- Job: carry a steam humidifier's control board above its boiling chamber, with lamps and keys at the cabinet's front.
- Datum: heights from the cabinet's bottom, depths from the wall, sides from the centre.
- Board: 80 × 192 mm, centred 72 mm left, underside at height 310, front edge 225 mm deep. M3 points 35 mm either side of its middle, at depths 206, 135 and 41.
- Controls: six 3 mm lamps at height 314.6 and two 7 mm square keys at 315.6, facing forwards. Either side of the board's middle, the lamps stand at 3.2, 20.6 and 27 mm and the keys at 11.9 mm.
- Cover: inside face 227.8 mm deep, with a 74 × 52 mm window centred 72 mm left at height 332.
- Heater socket: 20 mm body, facing right, 190 mm deep at height 345.
- Below: chamber fittings up to height 271; a partition meets the underside at 298. Behind: the back panel, 1.2 mm deep.
- A guard over the board screws to both sides.
- Load: a 60 N hand push in the window.
- Warm, damp air. 1,500 a year.

The tray is 1.21 mm HC300LA steel, laser cut, folded and powder coated. Its floor is a continuous shield between chamber and board except for one cable hole, and its underside clears the fittings by 27 mm. Tabs at the rear meet the back panel.

The front wall stands 0.5 mm behind the cover. Lamp holes are 4.4 mm and key holes 8.4 mm square, so lamps and keys have 0.7 mm all round for soldering errors. The right wall, 68 mm high, takes the socket. An ear on the left and holes in the right wall take a guard over the board.

The hand push decides the steel. At the top of the window it acts 43 mm above the row of holes, where only 50 mm of metal is left: 60 × 43 / 12.2 = 211 MPa. Plain steel may yield at 140 MPa, so a face made of it could bend from about 40 N. HC300LA yields at 300 MPa or more, 1.4 times the stress at 60 N, and still folds to the 1.6 mm inside radius and welds to the back panel.

CAD program (FreeCAD, mm):

```python
"""Electronics tray."""

import FreeCAD as App
import Part
from FreeCAD import Vector

SIDES = (-1, 1)

T = 1.21  # HC300LA: plain steel could yield under a hand push on the face
R = 1.6
BEND = R + T
CLINCH = {3: (4.2, 6.3, 1.5), 4: (5.4, 7.9, 2)}  # shank, body, height
DEPTH = 229
PANEL_X = -72
TAB = 16
TRAY_X, TRAY_Z, TRAY_TOP, FACE_Y = (-121, -25), 298, 366, -DEPTH + T + 0.5
TRAY_EAR_Y = -95
GROMMET_D = 14
BOARD_T = 1.6
STANDOFF = 12
BOARD = (PANEL_X, FACE_Y + 2.3, TRAY_Z + STANDOFF)  # origin: middle of the front edge
BOARD_HOLES = [(s * 35, y) for s in SIDES for y in (19, 90, 184)]
BOARD_SCREWS = [(BOARD[0] + x, BOARD[1] + y) for x, y in BOARD_HOLES]
LAMP_X, LAMP_Z, LAMP_D = (-27, -20.6, -3.2, 3.2, 20.6, 27), 3, 3  # alarm, power, fill, steam, drain, fan
KEY_X = (-11.9, 11.9)
KEY_Z = 4
KEY_SIZE = 7
TRAY_PLAY = 1.4
GUARD_SCREWS = [(-107, 358), (-45, 358)]  # (y, z) on the right wall
EAR_SCREW = (TRAY_EAR_Y, TRAY_Z + 10)
SOCKET, SOCKET_D = (-190, 345), 20
FLOOR_GROMMET, WALL_GROMMET = (-111, -17), (-140, 340)

X, Y, Z = Vector(1, 0, 0), Vector(0, 1, 0), Vector(0, 0, 1)


def section(line, along):
    """A folded sheet seen on edge: the metal lies to the left of the line."""
    # Every bend is a square turn to the left, so the line is the outside of the sheet
    normals = [along.cross((b - a).normalize()) for a, b in zip(line, line[1:])]
    sides, starts, ends = [], [], []
    for depth, radius in ((0, R + T), (T, R)):
        side = []
        start = line[0] + normals[0] * depth
        starts.append(start)
        for p, m, n in zip(line[1:], normals, normals[1:]):
            centre = p + (m + n) * BEND
            a, b, c = [centre - d * radius for d in (m, (m + n).normalize(), n)]
            side += [Part.LineSegment(start, a), Part.Arc(a, b, c)]
            start = c
        end = line[-1] + normals[-1] * depth
        ends.append(end)
        side.append(Part.LineSegment(start, end))
        sides.append(side)
    outside, inside = sides
    outline = outside + [Part.LineSegment(*ends)] + inside[::-1] + [Part.LineSegment(*starts)]
    return Part.Face(Part.Wire([e.toShape() for e in outline]))


ACROSS = {"x": (Y, Z), "y": (Z, X), "z": (X, Y)}


def folded(axis, span, *line):
    """Folded sheet that runs along an axis; the line is in (y, z), (z, x) or (x, y)."""
    u, v = ACROSS[axis]
    along = u.cross(v)
    points = [along * span[0] + u * a + v * b for a, b in line]
    return section(points, along).extrude(along * (span[1] - span[0]))


def pierce(points, along, d, reach=4):
    return [Part.makeCylinder(d / 2, 2 * reach, p - along * reach, along) for p in points]


(left, right), rear = TRAY_X, -T
tray = folded(
    "x", (left, right - BEND), (FACE_Y, TRAY_TOP), (FACE_Y, TRAY_Z), (rear, TRAY_Z), (rear, TRAY_Z + TAB)
).multiFuse(
    [
        folded("y", (FACE_Y + BEND, rear - BEND), (TRAY_TOP, right), (TRAY_Z, right), (TRAY_Z, left)),
        folded("z", (TRAY_Z + 2 * BEND, TRAY_TOP), (right + TAB, rear), (right - T, rear), (right - T, rear - 10)),
        folded(
            "y",
            (TRAY_EAR_Y - 10, TRAY_EAR_Y + 10),
            (TRAY_Z, left + 5),
            (TRAY_Z, left - BEND),
            (TRAY_Z + TAB, left - BEND),
        ),
    ]
).removeSplitter()

# Openings for the six lamps and two keys; the origin is on the board's top face
panel = Vector(PANEL_X, FACE_Y, BOARD[2] + BOARD_T)
openings = pierce([panel + Vector(x, 0, LAMP_Z) for x in LAMP_X], Y, LAMP_D + TRAY_PLAY, 2)
size = KEY_SIZE + TRAY_PLAY
for x in KEY_X:
    key = Part.makeBox(size, 6, size, panel + Vector(x - size / 2, -3, KEY_Z - size / 2))
    corners = [e for e in key.Edges if abs(e.Vertexes[0].Y - e.Vertexes[1].Y) > 1]
    openings.append(key.makeFillet(1, corners))


def on_floor(points):
    return [Vector(x, y, TRAY_Z) for x, y in points]


def on_wall(x, points):
    return [Vector(x, y, z) for y, z in points]


openings += pierce(on_floor(BOARD_SCREWS), Z, CLINCH[3][0])
openings += pierce(on_wall(right, GUARD_SCREWS), X, CLINCH[3][0])
openings += pierce(on_wall(left - BEND, [EAR_SCREW]), X, CLINCH[3][0])
openings += pierce(on_floor([FLOOR_GROMMET]), Z, GROMMET_D)
openings += pierce(on_wall(right, [WALL_GROMMET]), X, GROMMET_D)
openings += pierce(on_wall(right, [SOCKET]), X, SOCKET_D + 0.3)

result = tray.cut(openings).removeSplitter()
Part.show(result)
```
